- Frame of the finger guard over a thruster duct's outlet.
- The duct's end face is 112 mm outside and 103 mm inside, with three M2.5 threads on a 107.5 mm circle, 120 degrees apart.
- Four rings of 1 mm wire, at radii of 43.5, 35.5, 27.5 and 19.5 mm, will be welded to its outer face. Together they must keep out a 12 mm finger.
- The propeller's 24 mm hub ends 3 mm inside the duct's face. Its turning nut, 11.5 mm across corners, and the shaft's end stick out up to 8 mm past that face.
- It should stand in as little of the jet as it can.
- 240 a year, in sea water, knocked by nets and hands.

Metal costs no thrust where the water is already blocked. So the rim, 112 by 103 mm, lies exactly behind the duct's wall, and the centre ring, 24 mm outside, lies behind the hub. Its 20 mm hole clears the turning nut by 4 mm.

Only six spokes, 1.5 mm wide, cross the jet. They cover 6 x 1.5 x 39.5 = 355 mm² of 7,880, or 4.5 %. Six also hold the largest wire ring every 46 mm. With the wires on, the widest gap is 7.5 mm.

The part is flat, so it is laser-cut from 1.5 mm 316 sheet, the same steel family as a marine wire and easy to weld to it. The rim is only 4.5 mm wide, too narrow for a sound screw hole. Three 6.7 mm ears at spoke ends leave 2 mm round each 2.7 mm hole.

CAD program (FreeCAD, mm):

```python
"""Guard. Carries the wire rings over the duct's outlet. Its rim lies behind the duct's wall and its middle behind the hub, so only the spokes stand in the jet."""

import FreeCAD as App
import Part
from FreeCAD import Vector

arm_angles = (60, 180, 300)
duct_d = 112
duct_bore = 103
guard_t, guard_spoke, guard_spokes, guard_pcd, guard_screw_hole, guard_ear = 1.5, 1.5, 6, (duct_d + duct_bore) / 2, 2.7, 6.7
hub_d = 24

origin, axis = Vector(0, 0, 0), Vector(0, 0, 1)
screws = [App.Rotation(axis, a).multVec(Vector(guard_pcd / 2, 0, 0)) for a in arm_angles]

rim = Part.makeCylinder(duct_d / 2, guard_t).cut(Part.makeCylinder(duct_bore / 2, guard_t))
rim = rim.rotated(origin, axis, arm_angles[0])
hub = Part.makeCylinder(hub_d / 2, guard_t)
spoke = Part.makeBox(guard_pcd / 2, guard_spoke, guard_t, Vector(0, -guard_spoke / 2, 0))
spokes = [spoke.rotated(origin, axis, arm_angles[0] + i * 360 / guard_spokes) for i in range(guard_spokes)]
ears = [Part.makeCylinder(guard_ear / 2, guard_t, p) for p in screws]
guard = rim.multiFuse([hub] + spokes + ears).removeSplitter()

holes = [Part.makeCylinder(hub_d / 2 - 2, guard_t)]
holes += [Part.makeCylinder(guard_screw_hole / 2, guard_t, p) for p in screws]
guard = guard.cut(holes).removeSplitter()

result = guard
Part.show(result)
```
